A sensor that reads magnetic floor tape hangs ahead of a cart's steered wheels and turns with them. This piece carries it and closes its open-topped case. Positions are in mm ahead of the steering axis and above the floor.

- Case: 36 long, 170 wide, corners 4, centred 112 ahead, rim 40 up. Pilot holes for 2.9 mm screws lie 79 to each side.
- Seat: a level plate 106 up, with M4 threads 41 ahead, 19 to each side. A flange of 56 diameter stands on it round the axis.
- A pivot screw's head, 16 across, reaches to 71 ahead at a height of 82.
- The sensor's 3.5 mm lead comes forward 62 up and enters the case from above; it must not chafe.
- The tape's field must not be bent.
- Light load, dry floor; 200 pieces yearly.

Steel this close to the sensor would draw the tape's field aside, so the bracket is aluminium. 5052-H32 bends well, and 3 mm sheet is cut by laser and folded twice.

The lower leaf widens to 36 x 170 mm and is itself the case's lid, which saves a part. Two 3.4 mm holes take its screws. From there a 60 mm wide strip rises and turns back onto the seat.

The upright stands 77 to 80 mm ahead of the axis, 6 mm clear of the pivot screw's head. The top leaf ends 32 mm ahead, 4 mm short of the round flange, and has two 4.5 mm holes.

The lead passes two 12 mm holes, one in the upright at 62 mm and one in the lid, both sized for snap-in grommets, so it never rubs on a cut edge.

The part in FreeCAD (millimetres):

```python
"""Sensor bracket. Aluminium, so as not to bend the tape's field. Its foot is the sensor's lid."""

import math

import FreeCAD as App
import Part
from FreeCAD import Vector

FRAME_T = 3
CRADLE_Z = 103
SENSOR_X = -112
SENSOR_CASE = (36, 170, 24)
SENSOR_Z = 16
SENSOR_SCREW_Y = 79
REACH_T, REACH_X, REACH_W, REACH_SCREWS, REACH_LEAD = 3, -80, 60, (-41, 19), (SENSOR_X + 6, 62)
CLEAR = {3: 3.4, 4: 4.5, 5: 5.5, 6: 6.6, 8: 9, 10: 11}  # clearance holes
SIDES = (-1, 1)


def outline(points):
    """A polygon on the XZ plane; a third number rounds that corner."""
    corners = [Vector(p[0], 0, p[1]) for p in points]
    turns = []
    for i, p in enumerate(points):
        corner = corners[i]
        if len(p) > 2:
            r = p[2]
            back = (corners[i - 1] - corner).normalize()
            ahead = (corners[(i + 1) % len(corners)] - corner).normalize()
            half = back.getAngle(ahead) / 2
            start = corner + back * (r / math.tan(half))
            end = corner + ahead * (r / math.tan(half))
            middle = corner + (back + ahead).normalize() * (r / math.sin(half) - r)
            turns.append((start, end, [Part.Arc(start, middle, end).toShape()]))
        else:
            turns.append((corner, corner, []))
    edges = []
    for a, b in zip(turns, turns[1:] + turns[:1]):
        edges += [*a[2], Part.LineSegment(a[1], b[0]).toShape()]
    return Part.Face(Part.Wire(edges))


def bent(points, t):
    """Section of a sheet whose face runs through the points, with its metal on the left. The bends' inside radius is t."""
    path = [Vector(x, 0, z) for x, z in points]
    ways = [(b - a).normalize() for a, b in zip(path, path[1:])]
    lefts = [Vector(-w.z, 0, w.x) for w in ways]
    first, last = path[0] + lefts[0] * t, path[-1] + lefts[-1] * t
    face, back = [points[0]], [(first.x, first.z)]
    for p, a, b, way in zip(path[1:], lefts, lefts[1:], ways[1:]):
        inside_left = way.dot(a) > 0
        face.append((p.x, p.z, 2 * t if inside_left else t))
        q = p + (a + b) * (t / (1 + a.dot(b)))
        back.append((q.x, q.z, t if inside_left else 2 * t))
    return outline([*face, points[-1], (last.x, last.z), *back[::-1]])


LEAD_HOLE = 12
CRADLE_TOP = CRADLE_Z + FRAME_T
SENSOR_TOP = SENSOR_Z + SENSOR_CASE[2]

section = bent([(SENSOR_X, SENSOR_TOP), (REACH_X + REACH_T, SENSOR_TOP), (REACH_X + REACH_T, CRADLE_TOP), (REACH_SCREWS[0] + 9, CRADLE_TOP)], REACH_T)
reach = section.translated(Vector(0, -REACH_W / 2, 0)).extrude(Vector(0, REACH_W, 0))

foot = Part.makeBox(SENSOR_CASE[0], SENSOR_CASE[1], REACH_T, Vector(SENSOR_X - SENSOR_CASE[0] / 2, -SENSOR_CASE[1] / 2, SENSOR_TOP))
foot = foot.makeFillet(4, [e for e in foot.Edges if e.BoundBox.ZLength > REACH_T / 2])

bracket = reach.fuse(foot).removeSplitter()

holes = [Part.makeCylinder(LEAD_HOLE / 2, REACH_T, Vector(REACH_LEAD[0], 0, SENSOR_TOP))]
holes += [Part.makeCylinder(CLEAR[3] / 2, REACH_T, Vector(SENSOR_X, s * SENSOR_SCREW_Y, SENSOR_TOP)) for s in SIDES]
holes += [Part.makeCylinder(CLEAR[4] / 2, REACH_T, Vector(REACH_SCREWS[0], s * REACH_SCREWS[1], CRADLE_TOP)) for s in SIDES]
holes.append(Part.makeCylinder(LEAD_HOLE / 2, REACH_T, Vector(REACH_X, 0, REACH_LEAD[1]), Vector(1, 0, 0)))

result = bracket.cut(holes)
Part.show(result)
```
